A sheet of touch glass, 726 x 420 x 3 mm and 2.29 kg, stands upright behind the steel front of a display. It must never touch metal. Eight of these pieces surround it, and the lower two carry it.

- Datum: the steel sheet's inner face, at a welded pin 4 mm in diameter and 8 mm high.
- The glass occupies 2 to 5 mm above the sheet.
- Its edge is 6 mm from the pin's axis at the bottom, 7 mm at the top and 6.5 mm at the sides.
- Load: four times the glass's weight on two pieces, 45 N each.
- Room: 20 mm from the pin away from the glass, and 22 mm each way along the edge.
- Must stay on its pin while the glass is laid in.
- Indoors, 5 to 40 °C, for years under load.
- 8,000 a year.

Glass needs a support that is softer than itself but doesn't creep away, so I choose EPDM of 80 Shore A.

The block is 30 x 12 x 6 mm. Its 6 mm height covers the whole glass edge, which ends 5 mm above the sheet. Half its 12 mm width just reaches the glass at the bottom pins and leaves 1 mm free at the top and 0.5 mm at each side. The same block therefore serves all eight places.

Between pin and glass there are 4 mm of rubber. The pin bears on 4 x 6 mm of it, so 45 N gives 1.9 MPa, and the plain weight about 0.5 MPa.

A 4 mm hole fits the pin, which takes the load. Adhesive underneath only keeps the block in place during assembly. It is cut from sheet on a steel-rule die, with 1 mm corner radii.

CAD program (FreeCAD, mm):

```python
"""Setting block."""

import FreeCAD as App
import Part
from FreeCAD import Vector

STUD_D = 4
BLOCK = (30, 12, 6)
DIE_R = 1

length, width, height = BLOCK

block = Part.makeBox(length, width, height, Vector(-length / 2, -width / 2, 0))
upright = [e for e in block.Edges if abs(e.tangentAt(e.FirstParameter).z) > 0.99]
block = block.makeFillet(DIE_R, upright)
block = block.cut(Part.makeCylinder(STUD_D / 2, height + 2, Vector(0, 0, -1)))

result = block
Part.show(result)
```
